In a toy rowing boat the oars move the rower, not the other way round. This arm passes the starboard oar's motion to his trunk. The shoulder's axis is the datum; sideways distances are from the boat's centreplane.
- Shoulder pin: 4.4 mm across, with a head 7.4 mm across and 1.4 mm thick, whose underside is 26.3 mm out. The trunk's side is at 23.3 mm.
- Hand: 58 mm from the shoulder, in a plane 25.2 mm out. It holds a round oar handle, 3 mm across, that slides through and leans up to 32° from square, every way.
- The trunk hinges at the hip. This arm and its mirror image to port are its only drive, so they alone set its lean.
- If a child holds the figure still in mid-stroke, about 7.2 N along the line from hand to shoulder.
- It should look like an arm. Sun and splashes; 50,000 a year.

Since the arms alone set the trunk's lean, they have to be rigid. A hinged elbow would just fold. The elbow is therefore only a bend, 8.8 mm below the line from shoulder to hand, in a single moulding of UV-stabilised ABS; plain ABS yellows and turns brittle in the sun.

The bend costs little: 7.2 N × 8.8 mm is 63 N mm, and the section there, about 10 mm deep, sees some 2 MPa. The plate is 3 mm thick, thinned from the inner side to a 1.4 mm web inside a 1.2 mm rim. The outer side stays smooth, with rounded edges.

The shoulder's hole is 4.6 mm, and a recess around it takes the pin's head with 0.2 mm of play beneath. The head still stands 0.4 mm above the raised ring there. The plate itself passes the trunk by 0.4 mm.

The hand's hole is 4.2 mm at a short land and flares at 38° both ways, so a handle leaning 32° doesn't jam. Raised rings mark shoulder and hand.

The part in build123d (millimetres):

```python
"""Starboard arm."""

from functools import cache
from math import radians, tan
from build123d import *

DRAFT = 1
PLAY = 0.2  # running fit, on the diameter
LEAD = 0.3  # lead-in chamfer
THROAT_D, THROAT_LAND, THROAT_FLARE = 4.2, 0.6, 38  # the hand's hole, in which the oar's handle slides and swings
ARM_T = 3
ARM_WEB = 1.4
ARM_RIM = 1.2
ARM_REACH = 58
ELBOW = (25.4, 8.8)
SHOULDER_R, ELBOW_HALF, WRIST_HALF, HAND_R, RING_H = 6.5, 5, 4.3, 5.3, 0.6
AXLE_D = 4.4
AXLE_HEAD_D = 7.4
Z = Vector(0, 0, 1)
UPRIGHT = (Align.CENTER, Align.CENTER, Align.MIN)


def boss(at, way, d, length, draft=DRAFT, mode=Mode.ADD):
    """A round boss or cored hole, d across at its root and narrowing along way."""
    with Locations(Plane(at, z_dir=way)):
        if draft:
            Cone(d / 2, d / 2 - length * tan(radians(draft)), length, align=UPRIGHT, mode=mode)
        else:
            Cylinder(d / 2, length, align=UPRIGHT, mode=mode)


def bore(at, way, d, depth, draft=0):
    """A cored hole with a lead-in at its mouth."""
    boss(at, way, d, depth, draft, Mode.SUBTRACT)
    boss(at, way, d + 2 * LEAD, LEAD, 45, Mode.SUBTRACT)


def lathe(profile, at=(0, 0, 0), way=Z, mode=Mode.ADD):
    """A round feature from its profile of (diameter, height) pairs along way."""
    seat = Plane(at, z_dir=way)
    with BuildSketch(Plane(seat.origin, x_dir=seat.x_dir, z_dir=-seat.y_dir)) as half:
        Polygon((0, profile[0][1]), *[(d / 2, h) for d, h in profile], (0, profile[-1][1]), align=None)
    revolve(half.sketch, Axis(at, way), mode=mode)


def throat(at, thickness):
    """A hole that flares to both sides, so that an oar's handle can swing in it."""
    mouth = THROAT_D + (thickness - THROAT_LAND) * tan(radians(THROAT_FLARE))
    lathe([(mouth, -thickness / 2), (THROAT_D, -THROAT_LAND / 2), (THROAT_D, THROAT_LAND / 2), (mouth, thickness / 2)], at, mode=Mode.SUBTRACT)


def bent_bar(inset):
    """Upper arm and forearm between the shoulder's boss and the hand."""
    x, y = -ELBOW[0], -ELBOW[1]
    top, elbow, wrist = SHOULDER_R - 1.2 - inset, ELBOW_HALF + 0.3 - inset, WRIST_HALF - inset
    with BuildSketch() as bar:
        Polygon((-top / 3, top), (x, y + elbow), (-ARM_REACH, wrist), (-ARM_REACH, -wrist), (x, y - elbow), (top / 3, -top), align=None)
        fillet([v for v in vertices() if abs(v.X - x) < 1], 4)
    return bar.sketch


@cache
def make_starboard_arm():
    """A rigid bent arm from the shoulder at the origin to the hand at -X; the flat side, +Z, faces out.
    z = 0 is the middle of the plate, 25.2 mm from the boat's centreplane; the elbow bends down, toward -Y."""
    with BuildSketch() as outline:
        add(bent_bar(0))
        Circle(SHOULDER_R)
        with Locations((-ARM_REACH, 0)):
            Circle(HAND_R)
    with BuildSketch(Plane.XY.offset(-ARM_T / 2)) as recess:
        add(bent_bar(ARM_RIM))
        Circle(SHOULDER_R - 0.5, mode=Mode.SUBTRACT)
        with Locations((-ARM_REACH, 0)):
            Circle(HAND_R - 0.4, mode=Mode.SUBTRACT)
    with BuildPart() as arm:
        extrude(outline.sketch, amount=ARM_T / 2, both=True)
        fillet(faces().sort_by(Axis.Z)[-1].edges(), 0.5)
        extrude(recess.sketch, amount=ARM_T - ARM_WEB, dir=Z, mode=Mode.SUBTRACT)
        for x, r in ((0, SHOULDER_R), (-ARM_REACH, HAND_R)):  # raised rings round shoulder and hand
            boss((x, 0, ARM_T / 2), Z, 2 * r - 1.2, RING_H, 25)
        boss((-ARM_REACH, 0, ARM_T / 2 + RING_H), -Z, 2 * HAND_R - 3.2, RING_H, 35, Mode.SUBTRACT)
        boss((0, 0, ARM_T / 2 + RING_H), -Z, AXLE_HEAD_D + 1, 0.6 + RING_H, 10, Mode.SUBTRACT)
        bore((0, 0, ARM_T / 2 - 0.6), -Z, AXLE_D + PLAY, ARM_T)
        throat((-ARM_REACH, 0, 0), ARM_T)
    return arm.part


result = make_starboard_arm()
```
